All four fingers of a prosthetic hand, and the drives under them, hang on this part.

Datum: wrist axis at the wrist joint; x to the thumb, y to the back, z to the fingers (mm).
- Knuckle centres: index (27.8, 3, 93), middle (7.7, 4, 92.5), ring (−13.7, 3.5, 90.5), little (−35.5, 2, 84.5). Fingers lean toward −x by 0, 2, 5 and 8 degrees; the index is also turned 4.5 degrees toward the middle finger.
- From each knuckle, in that finger's axes: the fork stands at z = −5.5, foot ending at y = 13, with M2.5 thread at y = 8.8 and 2 mm dowel at y = −3. The drive's flat head lies at z = −12.5, with M2 threads at x = ±6.4, y = −6.8. Its 7 mm rod moves along z at y = −12.5.
- Chassis: three lugs, 5.6 wide, y = 1 to 10.5, tops at x/z = 17.8/79, −2.2/77.5, −23/72; M2.5 threads at y = 6.
- Back cover: 2.2 mm screws go down into it at x/y = 17.6/14.3 and −3/14.8.
- Load: 5.1 N m backward on any fork; 100 N in all.
- Width limit: x = −45.5 to 41.8.
- 300 a year.

Four seats at four heights and angles must stay true to each other, so I cut them in one piece. It is milled from 7075-T6: a fork that is pushed back pulls its M2.5 screw with about 1.2 kN, and the screw's head needs firm metal under it.

The body is a 7 mm band that follows the knuckles, with a flat seat square to each finger and ramps between them. That fills exactly the space between fork and drive. Screws for the drives enter from above and those for the forks from below, all countersunk. So each seat stays flat. A reamed 2 mm hole locates each fork.

The front edge is scalloped by an 11 mm cutter where each 7 mm rod passes.

Underneath, three level pads meet the chassis lugs, held to 0.015 mm so that all three bear. Their screws go down through 4.8 mm counterbores, with 5.2 mm of metal under the heads. The block is 86.5 mm wide.

CAD program (build123d, mm):

```python
"""Knuckle block."""

import math
from typing import NamedTuple
from build123d import *

Y = Vector(0, 1, 0)
Z = Vector(0, 0, 1)
SIDES = (1, -1)
STANDING = (Align.CENTER, Align.CENTER, Align.MIN)
CUT, KEEP = Mode.SUBTRACT, Mode.INTERSECT
PITCH = {1.6: 0.35, 2: 0.4, 2.5: 0.45, 3: 0.5, 4: 0.7, 5: 0.8, 6: 0.5, 8: 0.75, 10: 0.75}
SINK = 2.24  # head of an ISO 10642 screw, in diameters


class Bore(NamedTuple):
    """A hole from its mouth inward; fit is "drill", "flat", "ream" or "tap"."""
    at: tuple
    along: Vector
    d: float
    depth: float
    fit: str = "drill"
    through: bool = True
    sink: float = 0


class Finger(NamedTuple):
    name: str
    knuckle: tuple
    fan: float
    first: float
    tip: float
    toe: float = 0  # turns the plane in which it closes toward the little finger


FIRST, LITTLE_FIRST = 37, 30
TIP, LONG_TIP, LITTLE_TIP = 45, 52, 37
FINGERS = [
    Finger("index", (27.8, 3, 93), 0, FIRST, TIP, 4.5),
    Finger("middle", (7.7, 4, 92.5), 2, FIRST, LONG_TIP),
    Finger("ring", (-13.7, 3.5, 90.5), 5, FIRST, TIP),
    Finger("little", (-35.5, 2, 84.5), 8, LITTLE_FIRST, LITTLE_TIP),
]
FORK_SEAT = 5.5
FORK_SCREW_Y, FORK_DOWEL_Y = 8.8, -3
PIN_D = 2
HEAD_SCREW = (6.4, 5.7)
ROD_Y = -12.5
BLOCK_T, BLOCK_X, BLOCK_FRONT, BLOCK_SEAT = 7, (-45, 41.5), 9.6, 8.7
BLOCK_BACK = [(41.5, 17.3, 11), (-2, 20, 250), (-45, 16.8, 11)]
CHASSIS_Y = (1, 10.5)
LUG_WIDTH = 5.6
RIBS = [(17.8, 79, 1), (-2.2, 77.5, 3.5), (-23, 72, 6.5)]  # x and z of the top, fan
LUG_SCREW_Y = 6
COVER_TOP_SCREWS = [(17.6, 14.3, 84.8), (-3, 14.8, 83.6)]  # x, y, seat
KNUCKLES = [Pos(*f.knuckle) * Rot(0, -f.fan, 0) * Rot(0, 0, -f.toe) for f in FINGERS]


def outline(*corners):
    """A face through corners (u, v) or (u, v, radius)."""
    points, ends = [Vector(c[:2]) for c in corners], []
    for k, p in enumerate(points):
        a, b = (points[k - 1] - p).normalized(), (points[(k + 1) % len(points)] - p).normalized()
        r, half = sum(corners[k][2:]), math.radians(a.get_angle(b)) / 2
        reach = r / math.tan(half)
        ends.append((p + a * reach, p + (a + b).normalized() * (r / math.sin(half) - r), p + b * reach) if r else (p,))
    return chained(ends)


def chained(ends):
    edges = [Edge.make_three_point_arc(*e) for e in ends if len(e) == 3]
    edges += [Edge.make_line(a[-1], b[0]) for a, b in zip(ends, ends[1:] + ends[:1]) if (a[-1] - b[0]).length > 1e-6]
    face = Face(Wire(edges))
    return face if face.normal_at().Z > 0 else -face


def along_y(face, y0, y1, mode=Mode.ADD):
    extrude(Plane.XZ.offset(-y0) * face, y1 - y0, dir=Y, mode=mode)


def along_z(face, z0, z1, mode=Mode.ADD):
    extrude(Plane.XY.offset(z0) * face, z1 - z0, dir=Z, mode=mode)


def post(at, along, d, length, mode=Mode.ADD):
    with Locations(Plane(at, z_dir=along)):
        Cylinder(d / 2, length, align=STANDING, mode=mode)


def holes(*bores):
    for b in bores:
        start = Vector(b.at) - b.along
        post(start, b.along, b.d, b.depth + 1, CUT)
        if b.fit == "tap" and not b.through:
            post(b.at, b.along, b.d - PITCH[b.d], b.depth + 3 * PITCH[b.d], CUT)
        if b.sink:
            post(start, b.along, b.sink, 1, CUT)
            with Locations(Plane(b.at, z_dir=b.along)):
                Cone(b.sink / 2, b.d / 2, (b.sink - b.d) / 2, align=STANDING, mode=CUT)


def point_of(place, *xyz):
    return tuple((place * Pos(*xyz)).position)


def way_of(place, way):
    return (place * Pos(way)).position - place.position


def block_edge(depth, shift):
    """Upper or lower edge of the knuckle block from left to right: a fanned seat for each finger, and ramps between them."""
    corners = []
    for place in KNUCKLES[::-1]:
        for way in (-1, 1):
            x, _, z = point_of(place, way * BLOCK_SEAT + 1.2 * way * (way == shift), 0, -depth)
            corners.append((x, z, 3.2 if way == shift else 1))
    left = point_of(KNUCKLES[-1], -16, 0, -depth)
    return [(left[0], left[2]), *corners[1:-1], (48, corners[-1][1])]


def seat_bore(place, at, along, d, depth, **more):
    return Bore(point_of(place, *at), way_of(place, along), d, depth, **more)


BLOCK_TOP = FINGERS[0].knuckle[2] - FORK_SEAT
LUG_GRIP = 5.2
BLOCK_HOLES = [
    *(Bore((x, y, BLOCK_TOP), -Z, 4.8, BLOCK_TOP - z, "flat", False)
      for x, y, z in [*((x, LUG_SCREW_Y, z + LUG_GRIP) for x, z, _ in RIBS), *COVER_TOP_SCREWS]),
    *(Bore((x, LUG_SCREW_Y, z + LUG_GRIP), -Z, 2.7, LUG_GRIP) for x, z, _ in RIBS),
    *(Bore(seat, -Z, 2.7, 6) for seat in COVER_TOP_SCREWS),
]
BLOCK_SEAT_HOLES = [bore for k in KNUCKLES for bore in (
    *(seat_bore(k, (s * HEAD_SCREW[0], ROD_Y + HEAD_SCREW[1], -FORK_SEAT), -Z, 2.2, BLOCK_T + 0.1, sink=2 * SINK) for s in SIDES),
    seat_bore(k, (0, FORK_SCREW_Y, -FORK_SEAT - BLOCK_T), Z, 2.7, BLOCK_T + 0.1, sink=2.5 * SINK),
    seat_bore(k, (0, FORK_DOWEL_Y, -FORK_SEAT), -Z, PIN_D, BLOCK_T + 0.1, fit="ream"))]

front = [(*point_of(place, s * (BLOCK_SEAT - 0.5), -BLOCK_FRONT, -9)[:2], 5.5) for place in KNUCKLES[::-1] for s in (-1, 1)]
corner = point_of(KNUCKLES[0], BLOCK_X[1] - FINGERS[0].knuckle[0], -BLOCK_FRONT, 0)[1]
band = outline(*block_edge(FORK_SEAT + BLOCK_T, -1), *block_edge(FORK_SEAT, 1)[::-1])
with BuildSketch() as pads:  # level seats for the chassis
    add(outline(*block_edge(FORK_SEAT + BLOCK_T, -1), (48, 95), (-55, 95)))
    for x, z, _ in RIBS:
        with Locations((x, z + 5)):
            Rectangle(LUG_WIDTH, 10)
    offset(amount=3.1)
    offset(amount=-3.1)
    add(outline(*block_edge(FORK_SEAT + 1, 1), (50, 80), (50, 99), (-60, 99), (-60, 76)), mode=CUT)
with BuildPart() as part:
    along_y(band, -10, 22)
    along_y(pads.sketch, *CHASSIS_Y)
    along_z(outline((BLOCK_X[0], front[0][1], 1.5), *front[1:-1], (BLOCK_X[1], corner, 1.5), *BLOCK_BACK), 60, 95, KEEP)
    for place in KNUCKLES:  # way of the nut rod
        post((*point_of(place, 0, ROD_Y - 1.7, -9)[:2], 60), Z, 11, 35, CUT)
    holes(*BLOCK_HOLES, *BLOCK_SEAT_HOLES)

result = part.part
```
